Fuel fittings need a perch near the top of a machine's tubular cage, above the tanks. This piece bridges the two top rails and carries them.

- The rails are 30 mm tubes, parallel and level, with axes 340 mm apart.
- A fuel filter and a selector cock snap on with plastic clips made for a 16 mm round. The clips are 16 and 30 mm long and sit 20 and 112 mm to the right of the middle.
- The fittings weigh under 0.1 kg together, but the cock is turned by hand, and someone will lean on the piece: allow 200 N at the middle.
- It lives outdoors among vibration and petrol vapour.
- 60 a year.

The clips settle the outside at 16 mm round, so a length of standard tube is the whole answer. I take 16 x 2 in S235, sawn to length.

Both ends are notched to the 30 mm rails, so each meets its rail all round and can be welded without filling a gap. At the bottom of the notches the tube is 310 mm long, and over their tips about 315 mm.

A hand's 200 N in the middle makes 200 x 310 / 4 = 15.5 Nm. The tube's section modulus is 275 mm³, which gives 56 MPa, about a quarter of the yield. The tube stays plain between its ends, so the clips can go anywhere along it.

CAD program (FreeCAD, mm):

```python
"""Cage stay."""

import FreeCAD as App
import Part
from FreeCAD import Vector

SIDES = (-1, 1)  # left, right
CAGE_D = 30
RAIL_Y = 170
STAY_D = 16
STAY_WALL = 2
X, Y = Vector(1, 0, 0), Vector(0, 1, 0)


def notch(d, point, axis):
    """The fish mouth where a tube meets another."""
    return Part.makeCylinder(d / 2, 3 * d, point - axis * (1.5 * d), axis)


d = STAY_D
wall = STAY_WALL
back = 12

start = Vector(0, -(RAIL_Y - back), 0)
length = 2 * (RAIL_Y - back)
tube = Part.makeCylinder(d / 2, length, start, Y)
tube = tube.cut(Part.makeCylinder(d / 2 - wall, length, start, Y))
for s in SIDES:
    tube = tube.cut(notch(CAGE_D, Vector(0, s * RAIL_Y, 0), X))

result = tube
Part.show(result)
```
